This plate lies on the four arm roots of a quadcopter and clamps them against a bottom plate. It is also the floor of the electronics bay. Quantity: 2,000 a year.

From the middle of the board stack, nose toward -y, M3 screws come up from below and must tighten without a tool above. They stand at (±15.25, ±15.25), (±38.8, -37.8) and (±33, 47.2). Other M3 screws only pass through, into posts at (±10, -45) and (±10, 39) and into the camera's cheeks at (±14, -67.5). The cheeks are 5 mm thick, with inner faces 23 mm apart, and hang down ahead of y -73.7. Screws of 2.2 mm pass at (±5, -55.3) and (±12.7, -59). A buzzer sounds downward at (0, -61.5), and a light's two wires rise near (4, -22).

Worst load: a rear motor lifts 29 N at 132.5 mm outside its clamp screw. The next screw inward is 22 mm further in. Keep it light.

Eight screws need a thread that nobody has to hold, so the plate has eight 4.2 mm holes for press nuts with their flanges on top. The screws then pull the nuts into their seats. With the next screw as the pivot, the rear clamp sees 29 × 154.5 / 22 = 204 N. Under a 6.3 mm flange that is about 12 MPa, which phenolic laminate bears.

The plate is routed from 3 mm sheet and needs no mould. Four wings reach out over the clamp screws. At the nose, two prongs end at y -73.5, just behind the hanging cheeks, and the edge between them steps back to y -69.

Screws that only pass get 3.2 and 2.4 mm holes. The buzzer has a 4 mm sound hole, and the light's wires a 13.5 × 10.5 mm port. Four windows take out weight between the screws. Their 1.1 mm corners let a 2 mm cutter round. There are also a flat-sided middle opening and a 14 mm hole behind it.

CAD program (CadQuery, mm):

```python
"""Counter plate."""

import math
import cadquery as cq

PLATE = 3
CORNER = 1.6  # corner radius of the routed outlines
M3_CLEAR = 3.2
M2_CLEAR = 2.4
PRESS_NUT_HOLE = 4.2
FRONT_MOTOR, FRONT_SWEEP, FRONT_CLAMP = (135, -56.5), -11, 98  # motor, the arm's heading, clamp screw from the motor
REAR_MOTOR, REAR_SWEEP, REAR_CLAMP = (125, 142.5), 46, 132.5
STACK = 30.5  # standard square of M3 board holes
FRONT_POST = (10, -45)
MID_POST = (10, 39)
CHEEK_FOOT = (14, -67.5)
BUZZER_Y, BUZZER_SCREW, SOUND_HOLE = -61.5, (5, -55.3), 4
PANEL_SCREW = (12.7, -59)
CENTRE_HOLE, REAR_HOLE, REAR_HOLE_Y = 20, 14, 24.5
WINGS = [(21, -42.3), (40.5, -46), (48, -42), (49, -37.5), (43, -31), (28, -28), (19, -9), (19, 9), (27, 25), (27, 30.5),
         (40.5, 44), (40.5, 52), (38, 54.5), (29.5, 54)]
ROOT_TAIL = [(17, 41.7), (9.5, 44), (3.5, 40.5)]
COUNTER_NOSE = [(7.5, -69), (10.5, -73.5), (18, -73.5), (18, -44.5)]
COUNTER_WINDOWS = [[(6, -37), (11, -37), (18.3, -30.5), (14.5, -23), (11, -23), (6, -29.5)],
                   [(6, 34.5), (17.5, 31), (17.5, 24), (14.5, 20.3), (10.7, 20.7), (10.3, 27.5)]]
COUNTER_SLOT, COUNTER_PORT, COUNTER_PORT_Y = 15, (13.5, 10.5), -18.5
SIDES = (1, -1)


def both(*points):
    """The points and their mirror images."""
    return [(side * x, y) for x, y in points for side in SIDES]


def whole(half):
    """A symmetric outline from its left half."""
    return [*half, *[(-x, y) for x, y in reversed(half)]]


def turned(origin, angle, u, v=0):
    """The point u along and v across a line that leaves origin at angle."""
    c, s = math.cos(math.radians(angle)), math.sin(math.radians(angle))
    return origin[0] + u * c - v * s, origin[1] + u * s + v * c


def shape(points, radius):
    """A polygon with rounded corners, as thick as the plate."""
    return cq.Workplane("XY").polyline(points).close().extrude(PLATE).edges("|Z").fillet(radius)


CLAMP_SCREWS = both(turned(FRONT_MOTOR, FRONT_SWEEP, -FRONT_CLAMP), turned(REAR_MOTOR, REAR_SWEEP, -REAR_CLAMP))

centre = (
    cq.Workplane("XY")
    .circle(CENTRE_HOLE / 2)
    .extrude(PLATE)
    .intersect(cq.Workplane("XY").rect(CENTRE_HOLE + 2, COUNTER_SLOT).extrude(PLATE))
    .edges("|Z")
    .filter(lambda e: abs(e.Center().y) > 1)
    .fillet(CORNER)
)
port = (
    cq.Workplane("XY")
    .center(0, COUNTER_PORT_Y)
    .rect(*COUNTER_PORT)
    .extrude(PLATE)
    .edges("|Z")
    .fillet(CORNER)
)

plate = shape(whole(COUNTER_NOSE + WINGS + ROOT_TAIL), CORNER).cut(centre).cut(port)
for window in COUNTER_WINDOWS:
    for side in SIDES:
        plate = plate.cut(shape([(side * x, y) for x, y in window], 1.1))

plate = (
    plate.faces(">Z")
    .workplane(origin=(0, 0, 0))
    .pushPoints([(0, REAR_HOLE_Y)])
    .hole(REAR_HOLE)
    .rarray(STACK, STACK, 2, 2)
    .hole(PRESS_NUT_HOLE)
    .pushPoints(CLAMP_SCREWS)
    .hole(PRESS_NUT_HOLE)
    .pushPoints(both(FRONT_POST, MID_POST, CHEEK_FOOT))
    .hole(M3_CLEAR)
    .pushPoints(both(BUZZER_SCREW, PANEL_SCREW))
    .hole(M2_CLEAR)
    .pushPoints([(0, BUZZER_Y)])
    .hole(SOUND_HOLE)
)

result = plate
```
